Needed: a guide for the hidden end of a crutch's sliding tube, which also keeps that tube from turning, so that its locking buttons find their holes.

Datum: the end of the sliding tube.

- Sliding tube: 30 mm outside, 28 mm bore, two opposite 4.3 mm holes 13 mm from the end. Its lock spring begins 31 mm inside.
- Main tube: 33.6 mm bore, as extruded, and perhaps 0.3 mm small. Over 170° of its back the wall stands 1.2 mm further in, and each edge slopes down over 4° more. The middle of this back lies square to the line through the two 4.3 mm holes.
- The main tube begins to bend 9.6 mm beyond the datum.
- Side load: up to 590 N.
- It must slide dry, snap in without tools and stay in.

Quantity: 60,000 a year, two per crutch.

Two jobs shape the head: bearing on the bore, and keying on the thick back. It is 33 mm across, 0.3 mm clear all round, so that a bore 0.3 mm undersize still passes. A notch cut to the back's own outline, with the same 0.3 mm, rides on it and stops the tube turning. The head stands 4.5 mm out of the tube, just under half of the room before the bend.

The shank goes 18 mm into the tube. Two tongues, 7 mm wide between 1.5 mm slits, carry barbs that snap 0.7 mm deep into the tube's holes. Their ramps lead in and their square ledges hold. The ledges are cut back 0.5 mm, so that they still drop in if the holes lie a little far from the end.

Acetal slides dry on aluminium and is injection moulded, with a 24.8 mm bore that leaves the shank an even wall of 1.2 to 1.4 mm. The head is thicker, up to 3.9 mm, so it is gated there and fills first. The gate sits on a flat sunk 0.8 mm below the head's face, where its stub cannot rub.

CAD program (FreeCAD, mm):

```python
"""Guide plug. Its head stands on z = 0, where the inner tube ends."""

import math

import FreeCAD as App
import Part
from FreeCAD import Vector

DRAFT = 1
MAIN_D = 36
MAIN_WALL, BACK_WALL, BACK_TURN = 1.2, 2.4, 170  # the main tube's back is thicker over this angle
BACK_RAMP = 4  # the angle over which each edge of the back slopes down to the wall; these edges key the plugs
TUBE_D = 30
TUBE_WALL = 1
TUBE_BORE = TUBE_D - 2 * TUBE_WALL
PLUG_GAP = 0.3
PLUG_HEAD, PLUG_GRIP, PLUG_L, PLUG_BORE = 4.5, 8, 18, 24.8
GATE_SUNK = 0.8  # a flat on the plug's head keeps the gate's vestige off the bore
GATE_X = MAIN_D / 2 - MAIN_WALL - PLUG_GAP - GATE_SUNK
PIP_D = 4
PIP_H = 0.7
PIP_AT = 13
PIP_EASE = 0.5  # the ledge of a plug's pip is cut back, to drop in on a long tube
TONGUE_W, TONGUE_L, SLIT_W, PLUG_TAPER = 7, 15, 1.5, 0.3  # a plug's pips sit on springy tongues


def back(play):
    """What the main tube's thick back adds to its wall, about -x; with play, the notch that rides on it."""
    face, root = MAIN_D / 2 - BACK_WALL, MAIN_D / 2 - MAIN_WALL
    face_turn = math.radians(BACK_TURN / 2)
    root_turn = math.radians(BACK_TURN / 2 + BACK_RAMP)
    face_x, face_y = -face * math.cos(face_turn), face * math.sin(face_turn)
    root_x, root_y = -root * math.cos(root_turn), root * math.sin(root_turn)
    root_a, root_b = Vector(root_x, root_y, 0), Vector(root_x, -root_y, 0)
    face_a, face_b = Vector(face_x, face_y, 0), Vector(face_x, -face_y, 0)
    sector = Part.Wire([
        Part.Arc(root_a, Vector(-root, 0, 0), root_b).toShape(),
        Part.LineSegment(root_b, face_b).toShape(),
        Part.Arc(face_b, Vector(-face, 0, 0), face_a).toShape(),
        Part.LineSegment(face_a, root_a).toShape(),
    ])
    return sector.makeOffset2D(play, join=2)  # sharp corners


def pips(seat):
    """Two round barbs that stand out from the radius seat: a ramp toward -z, a square ledge toward +z."""
    ramp = [(-1, -PIP_D), (-0.5, -PIP_D / 2), (PIP_H, PIP_D / 8), (PIP_H, PIP_D / 2 - PIP_EASE), (-1, PIP_D / 2 - PIP_EASE)]
    points = [Vector(-PIP_D, seat + r, z) for r, z in ramp]
    barb = Part.Face(Part.makePolygon(points + points[:1])).extrude(Vector(2 * PIP_D, 0, 0))
    pip = barb.common(Part.makeCylinder(PIP_D / 2, MAIN_D, Vector(0, 0, 0), Vector(0, 1, 0)))
    return pip.fuse(pip.mirror(Vector(0, 0, 0), Vector(0, 1, 0)))


seat, guide = TUBE_BORE / 2 - 0.03, MAIN_D / 2 - MAIN_WALL - PLUG_GAP
profile = [
    Vector(r, 0, z)
    for r, z in [
        (PLUG_BORE / 2, -PLUG_L), (seat - 0.4, -PLUG_L), (seat - 0.08, -PLUG_GRIP), (seat, 0), (guide, 0),
        (guide, PLUG_HEAD - 1), (guide - 0.6, PLUG_HEAD), (PLUG_BORE / 2 + PLUG_TAPER, PLUG_HEAD),
    ]
]
plug = Part.Face(Part.makePolygon(profile + profile[:1])).revolve(Vector(0, 0, 0), Vector(0, 0, 1), 360)

# the notch for the back widens toward the top of the head
spread = PLUG_HEAD * math.tan(math.radians(DRAFT / 2))
notch_top = back(PLUG_GAP + spread).translated(Vector(0, 0, PLUG_HEAD))
notch = Part.makeLoft([back(PLUG_GAP), notch_top], True, True)

# the gate's flat
gate_top = GATE_X - PLUG_HEAD * math.tan(math.radians(DRAFT))
gate = Part.Face(Part.makePolygon([
    Vector(GATE_X, -PLUG_BORE / 2, 0),
    Vector(GATE_X + 2 * GATE_SUNK, -PLUG_BORE / 2, 0),
    Vector(GATE_X + 2 * GATE_SUNK, -PLUG_BORE / 2, PLUG_HEAD),
    Vector(gate_top, -PLUG_BORE / 2, PLUG_HEAD),
    Vector(GATE_X, -PLUG_BORE / 2, 0),
])).extrude(Vector(0, PLUG_BORE, 0))

slits = []
slit_end = -PLUG_L + TONGUE_L
for x in (-(TONGUE_W + SLIT_W) / 2, (TONGUE_W + SLIT_W) / 2):
    left, right = x - SLIT_W / 2, x + SLIT_W / 2
    left_top = Vector(left, -MAIN_D, slit_end - SLIT_W / 2)
    right_top = Vector(right, -MAIN_D, slit_end - SLIT_W / 2)
    sides = Part.makePolygon([
        left_top, Vector(left, -MAIN_D, -PLUG_L), Vector(right, -MAIN_D, -PLUG_L), right_top,
    ])
    end = Part.Arc(right_top, Vector(x, -MAIN_D, slit_end), left_top).toShape()
    slits.append(Part.Face(Part.Wire(sides.Edges + [end])).extrude(Vector(0, 2 * MAIN_D, 0)))

result = (
    plug.cut(notch)
    .cut(gate)
    .fuse(pips(seat).translated(Vector(0, 0, -PIP_AT)))
    .cut(slits)
    .removeSplitter()
)
Part.show(result)
```
